A toy hand needs the front half of its palm and post. It closes the mechanism, carries a fixed thumb and leads the tendons to the fingers. Datum: wrist centre on the parting plane, X toward the index finger, Y up, Z out of the palm; mm.

- Rear half: meets at Z 0, with screw holes at (±15, 8), (±15, 59), (8, −33), (−8, −63), (8, −93). Its hooks hold a 3.5 rod at Y 63.6 and stand 1.7 past Z 0 above it; half-round ears of radius 3.8 cover its ends. Along both edges a lip 0.7 thick, set in by 0.8, stands 0.8 past Z 0 at Y −115 to −9 and 12 to 58. Four keys, 8 long, stand 4 past Z 0, centred at Y −152 and −126, from X ±9.4 to ±11.75.
- Thumb: oval root 31 high, 21.5 wide, centred at (13.5, 41.5), from Z 15 to 21, with a screw pilot at Y 32. It may be knocked down with 50 N at Z 57.5.
- Fingers: roots 9.4 wide at X ±7.5 and ±22.5, bending 60° forward.
- Tendons: two, 0.8 thick, each shared by a pair of fingers, with one leg to each finger. The legs leave a sliding yoke at Z 5.3 with up to 43 N. The yoke's front lies at Z 6.2, with lips up to Z 7.1 at X ±15.
- Drive, centred on X 0, Z 0: with the hand open, the yoke's foot, 12 wide and 9.6 thick, stands at Y 16 to 24. A 2.2 rod pulls it down against a spring of 9, whose washer of 10 sits at Y −25. The trigger's stem enters the post's end, reaches up to Y −97.7 and slides down by 20. It is 12 thick and 12.2 wide, with teeth out to X 8, and its open front holds a spring of 8 and a washer of 9.
- Handle grips the post, 27 wide and 10.5 deep, at Y −165 to −143, and holds it by a flange at its end, 31 wide, 6 deep and 3 long.
- Dark metallic, 100,000 yearly.

This half needs to hold the thumb and turn the tendons, while the rear half takes the pull of the finger rod. So here narrow ribs only cap the rod, and the edge is cut back for the hooks.

It is ABS from a two-plate mould, painted, with 1.5 mm walls and 3° of draft. The thumb's socket is 6 mm deep and opens outward, so the cavity forms it without a slide. A screw passes through its floor from inside. An oval mound rises round the socket to Z 21 and backs its walls.

A bent finger draws its tendon forward over the palm's edge. A sharp edge would cut the braid, so each leg runs in a notch whose floor is rounded to R3. Four ribs stand 0.25 mm over the yoke and keep a slack tendon in its groove.

Seven bosses of 5.4 mm take thread-forming screws in 2 mm pilots.

The part in CadQuery (millimetres):

```python
"""Palm shell."""

import math
import cadquery as cq

WALL, DRAFT, RIB, RIB_DRAFT, RIB_REACH, TRAY_DRAFT = 1.5, 3, 1.1, 0.6, 18.5, 1
PLAY, SEAT = 0.25, 0.1  # between faces that slide, and faces that only locate
BOSS_D = 5.4
PILOT_D, CLEARANCE_D, LEAD_IN = 2, 2.8, 0.3
PALM_W, PALM_H, PALM_WAIST, PALM_HEEL_W = 63, 68, 42, 40
PALM_TOP_R, PALM_HEEL_R, PALM_EDGE_R = 3, 7, 2.5
TOP_SLOPE = 12
DOME = (11.8, 16, 170, 450)  # crest, its place, radius across, radius along
POST_W, POST_T, POST_EDGE_R = 27, 21, 2.5
BAND_AT, BAND_W, BAND_PROUD = -16, 2.5, 0.7
BEAD_AT, BEAD_W, BEAD_PROUD = 49, 1.4, 0.4  # across each flank of the palm
POST_END, FLANGE_W, FLANGE_L, FLANGE_T = -165, 31, 3, 12
GATE_ROOM = 3.2
GATE_RELIEF = 0.7
LIP_T, LIP_H, LIP_RUNS = 0.7, 0.8, ((-115, -9), (12, 58))  # the lip pauses at the wrist, which needs its whole wall
KEYS = (-152, -126)
KEY_L = 8
KEY_X = 9.4
KEY_STOP_L = 3
PALM_SCREW_X, PALM_SCREW_LOW, PALM_SCREW_HIGH = 15, 8, 59
POST_SCREW_X, POST_SCREW_TOP = 8, -33
POST_SCREW_PITCH, POST_SCREW_COUNT = 30, 3  # the last stands just above the trigger's stem
PALM_SCREWS = [(way * PALM_SCREW_X, y) for y in (PALM_SCREW_LOW, PALM_SCREW_HIGH) for way in (-1, 1)]
POST_SCREWS = [(POST_SCREW_X * (-1) ** k, POST_SCREW_TOP - k * POST_SCREW_PITCH) for k in range(POST_SCREW_COUNT)]
PILOT_DEPTHS = (9.1, 9.1, 7.5, 16.5, 8.7, 8.7, 8.7)  # each down to the shell's floor
THUMB_X = 13.5
MOUND = [(4, 12, 65.5, 30), (13, 15.5, 64.5, 28.5), (21, 23, 60.5, 26)]
HORN = (21, 26, 57, 21.5)
MOUND_RIM_R = 1.2
THUMB_SUNK = 6
THUMB_SCREW_Y = 32
THUMB_SEAT = HORN[0] - THUMB_SUNK
FINGER_PITCH = 15
FINGERS = ("little", "ring", "middle", "index")
FINGER_X = {name: (k - 1.5) * FINGER_PITCH for k, name in enumerate(FINGERS)}
FULL_BEND = (60, 70, 70)
ROOT_R = 4.3
GUIDE_TURN = 40
KNUCKLE_DROP = 4.4
KNUCKLE_SLOT_W = 9.9
KNUCKLE_ROD_D = 3.5
KNUCKLE_ROD_L = 60.5
KNUCKLE_Y, KNUCKLE_SEAT_R = PALM_H - KNUCKLE_DROP, (KNUCKLE_ROD_D + SEAT) / 2
KNUCKLE_SEATS = (-FINGER_PITCH, 0, FINGER_PITCH)
HOOK_R = 6
HOOK_EAR_R = 3.8
KNUCKLE_CAP_W = 2  # the palm shell's ribs that keep the rod in its seats
STROKE = 20
CORD_WAY_W = 2.4
TENDON_GUIDE = 6.2
PALM_GUIDE_AT, PALM_GUIDE_R, PALM_GUIDE_RIB = 57.5, 3, (56.9, 59)
ROD_WIRE = 2.2
YOKE_AT = 16
YOKE_T = 6.2
YOKE_FOOT_H = 8
YOKE_FOOT_T = 9.6
YOKE_TENDON_Z = 5.3
SADDLES = (-FINGER_PITCH, FINGER_PITCH)
KEEPER_FROM, KEEPER_SPREAD = 14, 5
SPRING_OPEN = 40
WASHER_D = 10
WASHER_T = 1
SPRING_SEAT, SPRING_GUIDE_X = YOKE_AT - SPRING_OPEN - WASHER_T, 3.5
SEAT_WASHER_D = 9
TRAY_T = 12
HANDLE_FENCE = SEAT_WASHER_D / 2 + PLAY
POST_FENCE = HANDLE_FENCE + 2 * PLAY
FENCE_LEAD_IN, POST_FENCE_FROM, POST_FENCE_TO = 0.7, 0.4, 42  # from the post's end; the gap there is too narrow for the washer
STEM_W = 12.2
TOOTH_ROOT = 7.2
TOOTH_H = 0.8


def tan(degrees):
    return math.tan(math.radians(degrees))


def polar(radius, degrees, x=0.0, y=0.0):
    return x + radius * math.cos(math.radians(degrees)), y + radius * math.sin(math.radians(degrees))


def oblong(x0, x1, y0, y1, z=0.0):
    return cq.Workplane("XY", origin=((x0 + x1) / 2, (y0 + y1) / 2, z)).rect(abs(x1 - x0), abs(y1 - y0))


def discs(diameter, places, z=0.0):
    return cq.Workplane("XY", origin=(0, 0, z)).pushPoints(places).circle(diameter / 2)


def oval(z, y0, y1, width, inset=0.0):
    plane = cq.Workplane("XY", origin=(THUMB_X, (y0 + y1) / 2, z))
    return plane.ellipse((y1 - y0) / 2 - inset, width / 2 - inset, 90).val()


def loft(wires):
    return cq.Workplane(obj=cq.Solid.makeLoft(wires))


def rod_along_y(diameter, y0, y1):
    return cq.Workplane("XZ", origin=(0, y1, 0)).circle(diameter / 2).extrude(y1 - y0)


def rod_along_x(radius, length):
    """A rod on the knuckles' axis."""
    return cq.Workplane("YZ", origin=(0, KNUCKLE_Y, 0)).circle(radius).extrude(length / 2, both=True)


def flare(x0, x1, y0, y1, z, height, draft):
    """A block that widens upward, with sharp corners."""
    spread = 2 * height * tan(draft)
    return (
        oblong(x0, x1, y0, y1, z)
        .workplane(offset=height)
        .rect(abs(x1 - x0) + spread, abs(y1 - y0) + spread)
        .loft()
    )


def rib(x0, x1, y0, y1, tip=0.0):
    """A rib that thickens from its tip toward the shell's floor."""
    return flare(x0, x1, y0, y1, tip, RIB_REACH - tip, RIB_DRAFT)


def cross_rib(y, x0=-PALM_W / 2, x1=PALM_W / 2, tip=0.0):
    return rib(x0, x1, y - RIB / 2, y + RIB / 2, tip)


def long_rib(x, y0, y1, tip=0.0):
    return rib(x - RIB / 2, x + RIB / 2, y0, y1, tip)


def pilot_hole(x, y, z0, z1):
    hole = discs(PILOT_D + SEAT / 2, [(x, y)], z0).extrude(z1 - z0, taper=RIB_DRAFT)
    return hole.union(discs(PILOT_D + 2 * LEAD_IN, [(x, y)], z0).extrude(LEAD_IN, taper=45))


def palm_outline(inset):
    half, heel = PALM_W / 2, PALM_HEEL_W / 2
    radius = ((half - heel) ** 2 + PALM_WAIST**2) / (2 * (half - heel))
    bend = math.degrees(math.asin(PALM_WAIST / radius))
    x, y = polar(radius, -bend / 2, half - radius, PALM_WAIST)  # the middle of a flank
    sharp = (
        cq.Workplane("XY")
        .moveTo(half, PALM_WAIST)
        .lineTo(half, PALM_H)
        .lineTo(-half, PALM_H)
        .lineTo(-half, PALM_WAIST)
        .threePointArc((-x, y), (-heel, 0))
        .lineTo(heel, 0)
        .threePointArc((x, y), (half, PALM_WAIST))
        .close()
    )
    outline = sharp.val().fillet2D(PALM_HEEL_R, sharp.vertices("<Y").vals())
    if inset:
        outline = outline.offset2D(-inset, "intersection")[0]
    return cq.Workplane("XY").add(outline).toPending()


def dome(inset):
    """A length of ring whose outer face crowns one side of the palm."""
    crest, at, across, along = DOME
    sweep = 24
    edge = crest - across + math.sqrt((across - inset) ** 2 - PALM_W**2)
    return (
        cq.Workplane("XZ", origin=(0, at, 0))
        .moveTo(-PALM_W, -2 * crest)
        .lineTo(PALM_W, -2 * crest)
        .lineTo(PALM_W, edge)
        .threePointArc((0, crest - inset), (-PALM_W, edge))
        .close()
        .revolve(sweep, (0, crest - along), (1, crest - along))
        .rotate((0, at, crest - along), (1, at, crest - along), -sweep / 2)
    )


def post_block(inset, y0, y1):
    """A length of half the post; a negative inset makes it larger."""
    block = oblong(inset - POST_W / 2, POST_W / 2 - inset, y0, y1).extrude(POST_T / 2 - inset, taper=DRAFT)
    return block.edges("|Y and >Z").fillet(POST_EDGE_R - inset)


def flank_beads():
    reach = PALM_W / 2 + BEAD_PROUD
    outline = cq.Sketch().rect(2 * reach, BEAD_W).vertices().fillet(BEAD_PROUD)
    beads = cq.Workplane("XY", origin=(0, BEAD_AT, 0)).placeSketch(outline).extrude(DOME[0], taper=RIB_DRAFT)
    return beads.intersect(dome(PALM_EDGE_R))


def mound(inset):
    drum = loft([oval(*row, inset) for row in MOUND])
    if not inset:
        drum = drum.faces(">Z").edges().fillet(MOUND_RIM_R)
    return drum


def shell_skin(inset=0.0):
    """Half of palm and post as a solid; with an inset, the room inside it."""
    height = MOUND[-1][0]
    top = cq.Plane((0, PALM_H - inset, 0), (1, 0, 0), (0, *polar(1, TOP_SLOPE)))
    skin = (
        palm_outline(inset)
        .extrude(height, taper=DRAFT)
        .cut(cq.Workplane(top).rect(4 * PALM_W, 4 * PALM_W).extrude(PALM_W))
        .edges()
        .filter(lambda e: e.Center().y > PALM_SCREW_HIGH and 1 < e.Center().z < height - 1)
        .fillet(PALM_TOP_R - inset)
        .intersect(dome(inset))
        .faces(">Z")
        .edges()
        .fillet(PALM_EDGE_R - inset)
        .union(post_block(inset, POST_END + inset, PALM_SCREW_LOW))
        .union(mound(inset))
    )
    if inset:  # the room runs under the thumb's socket, and up round its two ends
        floor, (_, low, high, width) = THUMB_SEAT - inset, HORN
        around = -inset - SEAT
        socket = loft([
            oval(floor, low, high, width, around),
            oval(floor + height, low, high, width, around - height * tan(TRAY_DRAFT)),
        ])
        return (
            skin.cut(socket)
            .cut(flare(-PALM_W, PALM_W, low, high + WALL / 2, floor, height, DRAFT))
            .cut(oblong(-PALM_W, PALM_W, POST_END, PALM_H, RIB_REACH - inset).extrude(height))
        )
    flange = oblong(-FLANGE_W / 2, FLANGE_W / 2, POST_END, POST_END + FLANGE_L).extrude(FLANGE_T / 2, taper=DRAFT)
    return (
        skin.union(post_block(-BAND_PROUD, BAND_AT - BAND_W / 2, BAND_AT + BAND_W / 2))
        .union(flank_beads())
        .union(flange)
    )


def lip_strip(outer, inner, height, longer=0.0):
    """The strip along both edges of the parting, between two insets."""

    def slab(inset):
        post = oblong(inset - POST_W / 2, POST_W / 2 - inset, POST_END, PALM_SCREW_LOW).extrude(height)
        return palm_outline(inset).extrude(height).union(post)

    low, high = (oblong(-PALM_W, PALM_W, y0 - longer, y1 + longer).extrude(height) for y0, y1 in LIP_RUNS)
    return slab(outer).cut(slab(inner)).intersect(low.union(high))


def stem_window(y0, y1):
    """The way for the stem's tray through a wall, wider on the side of its teeth."""
    outline = oblong(-(STEM_W / 2 + PLAY), TOOTH_ROOT + TOOTH_H + 2 * PLAY, y0, y1)
    return outline.extrude(TRAY_T / 2 + PLAY, taper=TRAY_DRAFT)


def tray_fence(y0, y1, tip, skin):
    """A rib along the middle of the stem's tray, with a lead-in at its upper end."""
    return long_rib(0, y0, y1, tip).faces("<Z").edges(">Y").chamfer(FENCE_LEAD_IN).intersect(skin)


def finger_slots(width, top, taper):
    places = [(x, (PALM_WAIST + top) / 2) for x in FINGER_X.values()]
    return cq.Workplane("XY").pushPoints(places).rect(width, top - PALM_WAIST).extrude(RIB_REACH, taper=taper)


def tendon_guides():
    """A notch with a round floor in the guide rib for each leg of a tendon, and the slit by which it leaves the palm."""
    start, crown, end = (
        polar(PALM_GUIDE_R, turn - 90, PALM_GUIDE_AT, TENDON_GUIDE + PALM_GUIDE_R)
        for turn in (-GUIDE_TURN / 2, 0, GUIDE_TURN)
    )
    top = PALM_H + WALL
    profile = (
        cq.Workplane("YZ")
        .moveTo(*start)
        .threePointArc(crown, end)
        .lineTo(top, end[1] + (top - end[0]) * tan(GUIDE_TURN))
        .lineTo(top, 0)
        .lineTo(start[0] - SEAT, 0)
        .close()
        .extrude(PALM_W, both=True)
    )
    return finger_slots(CORD_WAY_W, top, TRAY_DRAFT).intersect(profile)


def knuckle_ribs():
    """The rod lies in a seat on both sides of each finger. The palm shell only caps the rod."""
    half, low = KNUCKLE_CAP_W / 2, PALM_SCREW_HIGH - RIB / 4
    ribs = [rib(x - half, x + half, low, PALM_H) for x in KNUCKLE_SEATS]
    for way in (-1, 1):
        ribs.append(rib(way * (FINGER_X["index"] + KNUCKLE_SLOT_W / 2 + 2 * SEAT), way * PALM_W, low, PALM_H))
    return ribs


def rod_ears():
    """The palm shell's room for the half round of the back shell over each end of the knuckle rod."""
    left, right = (
        oblong(way * (KNUCKLE_ROD_L / 2 + PLAY - SEAT), way * (PALM_W / 2 + SEAT), PALM_WAIST, PALM_H + 1)
        .extrude(HOOK_R, taper=RIB_DRAFT)
        for way in (-1, 1)
    )
    return left.union(right).intersect(rod_along_x(HOOK_EAR_R + SEAT, 2 * PALM_W))


def shell_ribs():
    """All that stands on a shell's floor"""
    lowest = YOKE_AT - STROKE
    parts = []
    for x, y in POST_SCREWS:
        parts.append(cross_rib(y, tip=POST_T / 4))
        parts.append(rib(x, math.copysign(POST_W, x), y - 0.3 * BOSS_D, y + 0.3 * BOSS_D))
    parts.append(rib(-POST_W, POST_W, SPRING_SEAT - RIB - SEAT, SPRING_SEAT))
    for way in (-1, 1):
        parts.append(long_rib(way * SPRING_GUIDE_X, SPRING_SEAT - RIB / 2, lowest - 1))
        parts.append(long_rib(way * (POST_W - WALL) / 2, 0, PALM_SCREW_LOW))  # carries the post's flank on to a screw boss of the palm
    parts += knuckle_ribs()
    for x in (-SPRING_GUIDE_X, SPRING_GUIDE_X):  # the yoke's foot runs on these; its palm side is slotted down the middle
        parts.append(long_rib(x, lowest + 1, YOKE_AT + YOKE_FOOT_H, YOKE_FOOT_T / 2 + PLAY))
    parts.append(rib(-PALM_W, PALM_W, *PALM_GUIDE_RIB, YOKE_TENDON_Z))
    for x in [saddle + way * KEEPER_SPREAD for saddle in SADDLES for way in (-1, 1)]:
        parts.append(long_rib(x, KEEPER_FROM, PALM_GUIDE_AT, YOKE_T + PLAY))  # covers the yoke's whole way, and keeps a slack tendon in its groove
    for way in (-1, 1):
        parts.append(cross_rib(PALM_SCREW_LOW, way * PALM_SCREW_X, way * PALM_W))
        for y, end in [(y, end) for y in KEYS for end in (-1, 1)]:
            face = y + end * (KEY_L / 2 + SEAT)
            parts.append(rib(way * KEY_X, way * POST_W, face, face + end * KEY_STOP_L))

    ribs = discs(BOSS_D, PALM_SCREWS + POST_SCREWS).extrude(RIB_REACH, taper=-RIB_DRAFT)
    for part in parts:
        ribs = ribs.union(part)
    return (
        ribs.intersect(shell_skin(WALL / 2))
        .cut(rod_along_y(ROD_WIRE + 2 * PLAY, POST_END, SPRING_SEAT + 1))
        .cut(rod_along_y(WASHER_D + 2 * PLAY, SPRING_SEAT - SEAT, lowest))
    )


def knuckle_slots():
    """Slots for the fingers' tongues; their floor follows a fully bent finger on the palm side."""
    lean, top = 90 - FULL_BEND[0], PALM_H + WALL
    start, middle, end = (polar(ROOT_R + PLAY, 180 - turn, KNUCKLE_Y, 0) for turn in (0, lean / 2, lean))
    profile = (
        cq.Workplane("YZ")
        .moveTo(*start)
        .threePointArc(middle, end)
        .lineTo(top, end[1] + (top - end[0]) * tan(90 - lean))
        .lineTo(top, 0)
        .close()
        .extrude(PALM_W, both=True)
    )
    return finger_slots(KNUCKLE_SLOT_W, top, RIB_DRAFT).intersect(profile)


def thumb_socket():
    socket = loft([
        oval(THUMB_SEAT, *HORN[1:], THUMB_SUNK * tan(RIB_DRAFT) - SEAT),
        oval(HORN[0] + 1, *HORN[1:], -tan(RIB_DRAFT) - SEAT),
    ])
    screw = discs(CLEARANCE_D, [(THUMB_X, THUMB_SCREW_Y)], THUMB_SEAT).extrude(-WALL)
    gate = discs(GATE_ROOM + 1, [(THUMB_X, HORN[2] - GATE_ROOM / 2 - 0.6)], THUMB_SEAT).extrude(-GATE_RELIEF)  # clears the thumb's gate mark
    return socket.union(screw).union(gate)


def shell():
    skin = shell_skin()
    return (
        skin.cut(shell_skin(WALL))
        .union(shell_ribs())
        .cut(knuckle_slots())
        .cut(rod_along_x(KNUCKLE_SEAT_R, KNUCKLE_ROD_L + 2 * PLAY))
        .cut(stem_window(POST_END - 1, POST_END + 2 * WALL))
        .union(tray_fence(POST_END + POST_FENCE_FROM, POST_END + POST_FENCE_TO, POST_FENCE, skin))
    )


palm = (
    shell()
    .cut(lip_strip(WALL - LIP_T - SEAT, WALL + SEAT, LIP_H + SEAT, longer=1))
    .cut(oblong(-PALM_W, PALM_W, KNUCKLE_Y, PALM_H + 1).extrude(KNUCKLE_SEAT_R))  # takes the back shell's hooks
    .cut(rod_ears())
    .cut(thumb_socket())
    .cut(tendon_guides())
)
for (x, y), depth in zip(PALM_SCREWS + POST_SCREWS, PILOT_DEPTHS):
    palm = palm.cut(pilot_hole(x, y, 0, depth))

result = palm
```
